Needed: a guard that keeps a drone battery's leads away from the shaft in which the battery slides up and down, and that holds the leads still. One for each of two batteries, 400 a year in all.

Datum: the sheet wall's face at the battery's middle; x along the wall, y toward the battery, z from midway between two plates that lie 68 mm apart.
- The passing battery's body is 208 mm wide; its corner guards come to y = 21.2.
- Leads enter from below through a notch in the lower plate, 110 mm wide and centred, then run along the wall toward the aircraft's centre. That is −x for one battery and +x for the other.
- Two power leads, 12.5 mm thick, lie at z = −6.7 and +7.3. A 5 mm data lead lies at −19.7 for one battery and at +20.3 for the other.
- The wall has 3.4 mm holes at x = ±90, z = ±28.5, open from behind.
- At x = ±71 the wall has flanges 20 mm wide and 1.5 mm thick, flat against both plates. They reach to y = 16.5, and their rivets and screws stand in to z = ±30.
- Vibration, spray mist.

At 400 a year a shape with a thin wall and pocketed saddles suits nylon powder printing: PA12, no tool.

The guard is a 1.5 mm wall, 208 mm wide and 67 mm high, with its outer face at y = 18.75. The battery passes 2.5 mm away. The wall's back, at y = 17.25, clears the sheet's flanges by 0.75 mm. A wall 0.5 mm nearer to them would clear them by only 0.25 mm, and printing alone can take 0.3 mm. A tongue 108 mm wide runs down through the plate's notch and closes it in front of the leads.

At x = ±90 stands a saddle 8 mm wide, with a pocket for each lead. The pockets are 0.6 mm shallower than the leads, so screwing the guard home clamps them against the wall. Powder printing holds a pocket's depth only to about ±0.3 mm, so at least 0.3 mm of squeeze is left on a lead of full size; with pockets only 0.3 mm shallower, the deepest would leave its lead loose. Both saddles have pockets at both data-lead heights, so one part serves either battery.

Each saddle has two 2.3 mm pilot holes, 10 mm deep, for thread-forming screws driven from behind the wall.

The part in build123d (millimetres):

```python
"""Lead cover."""

import functools
from build123d import *

ARM_Z = 630
HULL_H, PLATE_T = 68, 2
FLOOR_Z = ARM_Z - HULL_H / 2
BELLY_Z = FLOOR_Z - PLATE_T
PACK_SIZE = (208, 130, 324)
HOLDER = [(300, 52), (355, 91), (587, 91), (587, 71)]
HOLDER_T = 1.5
LEAD_NOTCH = (110, 176)
DUCT_Y, DUCT_WALL, DUCT_LIP, DUCT_PLAY, SADDLE_X, SADDLE_W, SADDLE_SCREW, SADDLE_PINCH = 71.5, 1.5, 6, 0.5, 90, 8, 28.5, 0.6  # a cover parts the pack's leads from its shaft; its pinch is twice the print's tolerance
HOLDER_FACE = HOLDER[2][1] - HOLDER_T / 2
POWER_T = 3.3
BOARD_LIFT = 12
BOARD_Z = BELLY_Z + BOARD_LIFT
INLET_POLES = (14, 28)
PACK_LEAD = 12.5
DATA_LEAD = 5
PILOT_HOLE = 2.3
BOTTOM = (Align.CENTER, Align.CENTER, Align.MIN)


def rounds(points, d, start, end, plane=Plane.XY, mode=Mode.ADD):
    """Cylinders at points of a plane, from start to end along its normal."""
    with Locations(*[plane.location * Pos(u, v, min(start, end)) for u, v in points]):
        Cylinder(d / 2, abs(end - start), align=BOTTOM, mode=mode)


def holes(points, d, start, end, plane=Plane.XY):
    rounds(points, d, start, end, plane, Mode.SUBTRACT)


def block(xs, ys, zs, mode=Mode.ADD):
    with Locations([(sum(xs) / 2, sum(ys) / 2, sum(zs) / 2)]):
        Box(*(abs(b - a) for a, b in (xs, ys, zs)), mode=mode)


def both(half):
    return (-half, half)


SADDLE_SCREWS = [(x, z) for x in both(SADDLE_X) for z in both(SADDLE_SCREW)]
POWER_LEADS_Z = [BOARD_Z + POWER_T + lift for lift in INLET_POLES]
DATA_LEADS_Z = {1: POWER_LEADS_Z[0] - 13, -1: POWER_LEADS_Z[1] + 13}  # under the right pack's leads, and over the left's


@functools.cache
def make_lead_cover():  # between the plates, before each pack
    """Walls the leads off from the pack's shaft and closes the lower plate's notch; its inner saddle clamps them to the holder. y = 0 on the holder's wall."""
    face, high = HOLDER_FACE - DUCT_Y, HULL_H / 2 - DUCT_PLAY
    with BuildPart() as cover:
        block(both(PACK_SIZE[0] / 2), (face - DUCT_WALL, face), both(high))
        block(both(LEAD_NOTCH[0] / 2 - 2 * DUCT_PLAY), (face - DUCT_WALL, face), (-HULL_H / 2 - DUCT_LIP, 0))
        with BuildSketch(*[Plane.YZ.offset(x) for x in both(SADDLE_X)]):
            Rectangle(face - DUCT_WALL, 2 * high, align=(Align.MIN, Align.CENTER))
            for d, levels in ((PACK_LEAD, POWER_LEADS_Z), (DATA_LEAD, DATA_LEADS_Z.values())):
                with Locations([(-SADDLE_PINCH, z - ARM_Z) for z in levels]):
                    SlotCenterToCenter(d, d, mode=Mode.SUBTRACT)
        extrude(amount=SADDLE_W / 2, both=True)
        holes(SADDLE_SCREWS, PILOT_HOLE, -10, 0, Plane.XZ)
    return cover.part


result = make_lead_cover()
```
